A floor-standing welding positioner rests on two of these beams (600 a year), which pass the tipping moment of tilted work into a concrete floor, among spatter and grinding dust. Measured from the beam's middle, three floor pads, 58 mm wide and 54 mm long, lie under it at 0 and at 293 mm to front and rear, and an M12 anchor goes through each outer pad and is tightened from straight above; 60 mm above the pads stands a folded steel side plate, from 18 mm in front of the middle to 237 mm behind it, and from 10 mm on one side of the centre line to 15 mm on the other. Tilted work presses the front pad down with up to 2.1 kN and tries to lift the rear one.

The foot is a beam between floor anchors and a side plate. Square tube of 60 × 60 × 4 mm in S235 gives the height directly, and can be welded to pads and plate. Sawn 640 mm long, it covers the outer pads to their ends.

Both ends are mitred 47° from upright, so the bottom wall keeps its full length and the top wall is 511 mm long. That opens the tube above the anchors: from the hole's centre to the top wall there are 33 mm, enough for a socket. The top wall still runs 19 mm past the side plate's rear edge, which leaves room for the weld. The 13 mm anchor holes pass through the bottom wall only.

The front pad's 2.1 kN acts 275 mm from the plate: 580 N m / 14.9 cm³ = 39 MPa, which is low for this steel. The mitres' edges are brushed to a 0.2 mm radius.

The part in CadQuery (millimetres):

```python
"""Foot."""

from math import radians, tan
import cadquery as cq

FOOT_L = 640
FOOT_W, FOOT_WALL, FOOT_R, FOOT_MITRE, FOOT_EDGE_R = 60, 4, 6, 47, 0.2
FOOT_RUN = FOOT_W * tan(radians(FOOT_MITRE))
PAD_L = 54
ANCHOR_D = 13  # for M12 floor anchors, which the tilted rating needs
ANCHOR_Y = (FOOT_L - PAD_L) / 2


def bar(width, radius):
    """A square bar along Y with rounded corners, centred in the foot's section."""
    return (
        cq.Workplane("XY", origin=(0, 0, FOOT_W / 2))
        .box(width, FOOT_L, width)
        .edges("|Y")
        .fillet(radius)
    )


foot = bar(FOOT_W, FOOT_R).cut(bar(FOOT_W - 2 * FOOT_WALL, FOOT_R - FOOT_WALL))

for end in (-1, 1):
    mitre = (
        cq.Workplane("YZ")
        .polyline([
            (end * FOOT_L / 2, 0),
            (end * FOOT_L / 2, FOOT_W),
            (end * (FOOT_L / 2 - FOOT_RUN), FOOT_W),
        ])
        .close()
        .extrude(FOOT_W, both=True)
    )
    foot = foot.cut(mitre)

foot = foot.faces("<Y or >Y").edges().fillet(FOOT_EDGE_R)

anchor_holes = (
    cq.Workplane("XY")
    .pushPoints([(0, -ANCHOR_Y), (0, ANCHOR_Y)])
    .circle(ANCHOR_D / 2)
    .extrude(FOOT_WALL)
)
result = foot.cut(anchor_holes)
```
